Under the front of a round pressure hull, a block has to join the hull's clamping band to a flat keel plate. Heights are from the floor and x is forward from the vehicle's middle. The hull has a radius of 83 mm about an axis at z 143. The band's two ears hang at x 250, 30 mm wide, with their inner faces 40 mm apart; an M6 bolt crosses them at z 51.5 and must draw them up solid. The keel's top face is at z 43, with M4 screws coming up at x 222 and 277. Tool screws, M5 at x 238 and 262, may stand up to 5 mm out of the keel. The keel and all that hangs on it pull down with about 60 N in a snatch on the tether. Salt water; five a year.

The block fills an odd space between a cylinder, two ears and a plate, under a small load. Printing it in PA12 gives the curved seat and the nut pockets in one step, and nylon doesn't corrode beside steel and aluminium.

It is 40 mm wide, so the ears close solid on it, and 77 mm long to take both keel screws. Under the hull it is 17 mm high, and the band bolt's hole runs through the middle of that height with about 5 mm of nylon above and below.

Each M4 nut drops into a hexagonal pocket from the hull's side and is trapped once the hull is in place. The 8 mm of nylon under the nut takes 30 N a screw. Two blind holes, 6 mm deep, leave room for the tips of the tool's screws.

The model, in FreeCAD:

```python
"""Keel saddle. Between the front band's lower ears; it carries the keel. Its origin lies on the floor under the vehicle's middle."""

import FreeCAD as App
import Part
from FreeCAD import Vector
import math

SIDES = -1, 1
UP = Vector(0, 0, 1)
FORE = Vector(1, 0, 0)
CLEAR = {3: 3.4, 4: 4.5, 5: 5.5, 6: 6.6}
NUT = {4: (7, 3.2, 5), 5: (8, 4.7, 6.2), 6: (10, 5.2, 7)}  # across flats, hexagon's height, height with the nylon ring
RAIL_X = 292
HULL_Z = 143
BLACK_R = 83
BAND_X = 250
EAR_Y = 20
EAR_END_Z = 101
EAR_H = 19
EAR_HOLE_Z = EAR_END_Z - EAR_H / 2
KEEL_TOP = 43
PLATE_T = 5
SADDLE_X, SADDLE_SCREWS_X = (211, 288), (222, 277)
TOOL_X, TOOL_PITCH = 250, 24  # two M5 threads in the keel take a tool


def block(x, y, z):
    """A box between two values on each axis."""
    return Part.makeBox(x[1] - x[0], y[1] - y[0], z[1] - z[0], Vector(x[0], y[0], z[0]))


def post(d, z, where=((0, 0),)):
    """Upright cylinders between two heights."""
    return [Part.makeCylinder(d / 2, z[1] - z[0], Vector(x, y, z[0]), UP) for x, y in where]


def hexagon(flats, height, point):
    r = flats / 2 / math.cos(math.pi / 6)
    corners = [point + Vector(r * math.cos(i * math.pi / 3), r * math.sin(i * math.pi / 3), 0) for i in range(6)]
    return Part.Face(Part.makePolygon(corners + corners[:1])).extrude(UP * height)


def bolt_through(screws, grip):
    """For M4 screws: clearance holes, and pockets that trap the nuts."""
    holes = []
    for screw in screws:
        holes.append(Part.makeCylinder(CLEAR[4] / 2, grip, screw, UP))
        holes.append(hexagon(NUT[4][0] + 0.3, 20, screw + UP * grip))
    return holes


def hull_way(r, z):
    """Room for the hull, whose axis lies along x at height z."""
    return Part.makeCylinder(r, 2 * RAIL_X, Vector(-RAIL_X, 0, z), FORE)


KEEL_SCREWS, KEEL_GRIP = [Vector(x, 0, KEEL_TOP - PLATE_T) for x in SADDLE_SCREWS_X], 13
TOOL_HOLES = [(TOOL_X + s * TOOL_PITCH / 2, 0) for s in SIDES]

part = block(SADDLE_X, (-EAR_Y, EAR_Y), (KEEL_TOP, HULL_Z))
part = part.makeFillet(2, [e for e in part.Edges if e.BoundBox.ZLength > 1])
part = part.cut(hull_way(BLACK_R, HULL_Z))
part = part.cut(Part.makeCylinder(CLEAR[6] / 2, 2 * EAR_Y, Vector(BAND_X, -EAR_Y, HULL_Z - EAR_HOLE_Z), Vector(0, 1, 0)))
for hole in bolt_through(KEEL_SCREWS, KEEL_GRIP):
    part = part.cut(hole)
for hole in post(CLEAR[5], (KEEL_TOP, KEEL_TOP + 6), TOOL_HOLES):  # room for the tips of a tool's screws
    part = part.cut(hole)

result = part.removeSplitter()
Part.show(result)
```
